- Pulls a touch panel back against the wall of its pod, so that the seal under its bezel closes. Two clamps share the job, one above the other.
- Origin: centre of the panel's back; x across, y up; mm.
- Panel body: 122 wide, 98 high. M4 threads, 9 deep, at x ±48, y ±20.
- The pod's wall is polypropylene. Its inner face lies 22 in front of the panel's back, and its window ends at x ±61.5.
- The pod's cheeks stand at x ±67.
- A cable socket, 17 × 12, sits at x 30, y 0 and must stay free.
- Design for 100 N at each screw; the seal needs about a third of it.
- Wall thickness and panel depth scatter, and the screws must still pull.
- Solvent vapour; fitted by hand from behind.
- 300 a year.

Each clamp is a strap across the panel's back with two legs that reach forward to the pod's wall. Laser-cut and bent 304 suits 300 a year, and solvent vapour doesn't harm it.

- **Legs:** 23.5 long where 22 would reach. The strap thus stands 1.5 off the panel, and the screws always have something to draw, whatever the scatter.
- **Leg position:** x 62.5 to 65. The feet land fully on the wall, 1 outside the window and 2 inside the cheeks.
- **Thickness 2.5:** each foot's 100 N acts 15.75 from the screw. At the 4.5 hole, 15.5 of the width is left: 100 × 15.75 / (15.5 × 2.5² / 6) = 98 N/mm², about half of 304's yield. In 1.5 sheet it would be about 260, and the strap would stay bent.
- **Width 20:** with the clamps at y ±20, a gap of 20 remains between them for the 12 mm socket.

The feet's corners are rounded by 2.

CAD program (build123d, mm):

```python
"""Screen clamp. Origin: middle of the strap's front face, 1.5 behind the panel's back and 20 above or below its centre; z points forward, to the pod's wall."""

from build123d import *

CUT = Mode.SUBTRACT
UP = (0, 0, 1)
DOWN = (0, 0, -1)
CLEAR = {3: 3.4, 4: 4.5, 5: 5.5}


def facing(at, way, x_dir=None):
    return Plane(at, x_dir=x_dir, z_dir=way).location


WALL = 8
SCREEN_W = 122
SCREEN_T = 30
SCREEN_SCREW_X = 48
SCREEN_CLAMP_W, SCREEN_CLAMP_T = 20, 2.5
CLAMP_DRAW = 1.5  # a clamp stands off its unit, so that the screws take up the scatter of wall and bends
SHEET = 1.5
BEND_R = 1.5


def outline(plane, *points):
    """A closed outline; a third number rounds that corner."""
    with BuildSketch(plane) as s:
        with BuildLine():
            Polyline(*[p[:2] for p in points], close=True)
        make_face()
        for x, y, r in (p for p in points if len(p) == 3):
            fillet(s.vertices().sort_by_distance((x, y, 0))[0], r)
    return s.sketch


def folded(plane, *points, t=SHEET):
    """The section of sheet with square bends of one thickness inside; the metal lies left of the line."""
    line = [Vector(p) for p in points]
    ways = [(b - a).normalized() for a, b in zip(line, line[1:])]
    across = [Vector(-w.Y, w.X) * t for w in ways]
    near, far = [points[0]], [tuple(line[0] + across[0])[:2]]
    for k in range(1, len(ways)):
        turns_left = ways[k - 1].cross(ways[k]).Z > 0
        near.append((*points[k], t + t * turns_left))
        far.append((*tuple(line[k] + across[k - 1] + across[k])[:2], t + t * (not turns_left)))
    return outline(plane, *near, points[-1], tuple(line[-1] + across[-1])[:2], *far[::-1])


def round_corners(sheet, t=SHEET):
    fillet(sheet.edges().filter_by(lambda e: abs(e.length - t) < 0.001), 2)


def boss(places, d, length, way=UP, mode=Mode.ADD):
    with Locations(*[facing(p, way) for p in places]):
        Cylinder(d / 2, length, align=(Align.CENTER, Align.CENTER, Align.MIN), mode=mode)


def drill(places, d, depth, way=DOWN):
    boss(places, d, depth, way, CUT)


half, leg = SCREEN_W / 2 + BEND_R, SCREEN_T - WALL + CLAMP_DRAW
with BuildPart() as p:
    extrude(folded(Plane.XZ, (half, leg), (half, 0), (-half, 0), (-half, leg), t=SCREEN_CLAMP_T), SCREEN_CLAMP_W / 2, both=True)
    round_corners(p, SCREEN_CLAMP_T)
    drill([(-SCREEN_SCREW_X, 0), (SCREEN_SCREW_X, 0)], CLEAR[4], SCREEN_CLAMP_T)

result = p.part
```
